A truck's touch screen sits in a folded steel case, 330 × 198 mm, that is open at the back. Design the plate that closes the case and carries the screen on its post.

From the case's centre, seen from the front, right and up positive:
- The post has two upright mild steel ribs for it, each 4 mm thick, centred at −33 and +23 mm and running from −70 to +70 mm in height.
- The screen has four M4 threads facing backward, at −132 and +64 mm across and ±55 mm in height.
- One cable leaves at (−5, 0) and another at (−5, −85). Each needs a 16 mm hole.

Users press the screen's edge with up to 100 N. It must be possible to take the screen off without disturbing the ribs. Indoors, 100 a year.

One plate does both jobs. It is 330 × 198 mm, the size of the case, so it covers the open back right to the edges.

It is 3 mm S235, welded to the ribs. A press of 100 N at the far edge acts 140 mm from the nearer rib. That is 14 N m across the rib's 140 mm, or 67 MPa, so no folded rim is needed.

Four 4.5 mm holes take M4 screws from behind into the screen. They lie well clear of the ribs, so a key reaches them and the screen comes off while the plate stays on its post.

One 16 mm cable hole opens between the ribs, and the other just below them.

The plate is laser-cut. Its edges are broken on the router, because hands hold the screen there.

CAD program (CadQuery, mm):

```python
"""Screen back. The origin is the middle of the case's front face, 50 mm ahead of the plate; x is right and y is up, seen from the front."""

import cadquery as cq

CLEAR = {3: 3.4, 4: 4.5, 5: 5.5, 6: 6.6, 8: 9, 10: 11, 12: 13.5, 16: 17.5}
SCREEN = (330, 198, 50)
SCREEN_SCREWS = [(x, y) for x in (-132, 64) for y in (-55, 55)]
SELECTOR_LEAD = (-5, -85)

back = (
    cq.Workplane("XY", origin=(0, 0, -SCREEN[2] - 3))
    .rect(SCREEN[0], SCREEN[1])
    .extrude(3)
    .edges("|Z")
    .fillet(2)
    .faces(">Z")
    .workplane(origin=(0, 0, -SCREEN[2]))
    .pushPoints(SCREEN_SCREWS)
    .hole(CLEAR[4])
    .pushPoints([(-5, 0), SELECTOR_LEAD])
    .hole(16)
)

result = back
```
